This screw moves the nut of a robot's camera lift. Datum: the front face of the front thrust bearing; the nut lies forward of it.

- Thrust bearings of 8 mm bore lie 0 to 5 and 7 to 12 aft.
- From 12 aft follows a coupling of 8 mm bore, 5.8 deep, with a 2 mm cross pin at 14.8. It passes forward pull to the rear bearing.
- A ball bearing of 10 mm bore lies 0.5 to 5.5 forward, and a lip seal for a 10 mm shaft 5.8 to 12.8 forward.
- The nut is Tr10 x 3. Its 12 mm thread works between 34 and 110 forward; at least 9 mm must stay engaged.
- With the lift down, a wall stands 109 forward. It rises out of the way as the nut comes forward.
- Load: 600 N push when lifting. In a hoist, 1,060 N pull with 10.6 N m of bending.
- Sewage and grit reach the thread.
- 25 a year.

Bending in the hoist governs, not the pull. The weakest place is the thread's relief, 6.3 in diameter. There 10.6 N m gives 432 MPa and 1,060 N another 34. Stainless 420 bar, bought quenched and tempered with 600 MPa proof stress, bears that. Sewage left on it pits it in time, so the thread gets waterproof grease after each wash.

The screw is turned in steps: 10 for the thread, 10 for seal and ball bearing, 8 for thrust bearings and coupling. The shoulder between the last two rests on the front thrust bearing and takes the push. The pull leaves through the cross pin. Only the step for seal and ball bearing is ground, and it is hardened where the lips run.

The tip ends 107 forward of the datum, 2 short of the wall. With the nut fully forward, 9.2 mm of its thread still engages, about three turns. A 12 mm collar stands between relief and seal track.

The part in build123d (millimetres):

```python
"""Lead screw."""

from math import radians, tan
from build123d import *

THRUST_BEARING = (8, 16, 5)
LEAD_IN = 0.4
SPRING_PIN_D = 2
SCREW_D = 10
SCREW_LEAD = 3
SCREW_ROOT = 6.5
SCREW_TIP_Y, SCREW_RELIEF_Y, SCREW_COLLAR_Y, SCREW_END_Y = 39, 124.5, 129.5, 163.5
NOSE_Y = 133
LIFT_SEAL = (10, 20, 7)
THRUST_BEARINGS_Y = (146, 153)
SCREW_TRACK_Y, COUPLING_Y = NOSE_Y - 0.5, THRUST_BEARINGS_Y[1] + THRUST_BEARING[2]
COUPLING_PIN = 2.8
X = Vector(1, 0, 0)
Y = Vector(0, 1, 0)


def facing(origin, z_dir, x_dir=None):
    """A place whose z points along z_dir."""
    return Plane(origin, x_dir or (Y * z_dir.X if abs(z_dir.X) == 1 else X), z_dir).location


def half_section(*points):
    """Half of a round piece's section, from (radius, z) corners."""
    with BuildSketch(Plane.XZ) as section:
        with BuildLine():
            Polyline(*points, close=True)
        make_face()
    return section.sketch


def stepped(outside, inside=(), start=0, edge=LEAD_IN):
    """Half section of a turned piece from steps of (diameter, where it ends); start comes to lie on z = 0.

    Ends and shoulders have a lead-in; a step marked "groove" keeps its edges square.
    """
    def skin(steps, out):
        corners, z = [], 0
        for k, (d, end, *_) in enumerate(steps):
            r, end = d / 2, end - start
            for at, way, other in ((z, 1, k - 1), (end, -1, k + 1)):
                beside = steps[other] if 0 <= other < len(steps) else None
                rise = 3 * edge if beside is None else 0 if "groove" in beside else out * (d - beside[0]) / 2
                c = min(edge, rise / 3, (end - z) / 3)
                corners += [(r - out * c, at), (r, at + way * c)][::way] if c > 0.15 else [(r, at)]
            z = end
        return corners
    bore = skin(inside, -1) if inside else [(0, 0), (0, outside[-1][1] - start)]
    return half_section(*skin(outside, 1), *bore[::-1])


def cut_round(places, *profile):
    """Takes a round hollow, given as (radius, z) from its mouth down, out of the piece at each place."""
    tool = Solid.revolve(half_section((0, 0), *profile).face(), 360, Axis.Z)
    with Locations(*places):
        add(tool, mode=Mode.SUBTRACT)


def drilled(places, d, depth, point=False):
    cut_round(places, (d / 2, 0), (d / 2, -depth), (0, -depth - 0.3 * d * point))


def lead_screw_blank(to_grind=0):
    """Of quenched and tempered bar, QT800, since the nut bends it in a hoist; z runs aft from its tip."""
    journal = THRUST_BEARING[0]
    with BuildPart() as blank:
        revolve(stepped([(SCREW_D, SCREW_RELIEF_Y), (SCREW_ROOT - 0.2, SCREW_COLLAR_Y, "groove"), (12, SCREW_TRACK_Y),
                         (LIFT_SEAL[0] + to_grind, THRUST_BEARINGS_Y[0]), (journal, COUPLING_Y), (journal - 0.04, SCREW_END_Y)],
                        start=SCREW_TIP_Y), Axis.Z)
        drilled([facing((0, journal / 2, COUPLING_Y + COUPLING_PIN - SCREW_TIP_Y), Y)], SPRING_PIN_D, journal)
    return blank.part


def thread_groove(inner, outer, half_width):
    """One right-handed turn, whose section lies about z = 0 on +x."""
    with BuildPart() as one_turn:
        with BuildLine() as path:
            Helix(SCREW_LEAD, SCREW_LEAD, SCREW_D / 2)
        sweep(half_section(*[(r, side * half_width(r)) for r, side in ((inner, -1), (outer, -1), (outer, 1), (inner, 1))]), path.line, is_frenet=True)
    return one_turn.part


def screw_gap(r):
    """Half the width of the screw's groove."""
    return SCREW_LEAD / 4 + (r - SCREW_D / 2 + SCREW_LEAD / 4) * tan(radians(15))


groove = thread_groove(SCREW_ROOT / 2, SCREW_D / 2 + 0.3, screw_gap)
with BuildPart() as screw:
    add(lead_screw_blank())
    for turn in range(-1, round((SCREW_RELIEF_Y - SCREW_TIP_Y) / SCREW_LEAD + 0.5)):
        with Locations((0, 0, turn * SCREW_LEAD)):
            add(groove, mode=Mode.SUBTRACT, clean=False)

result = screw.part
```
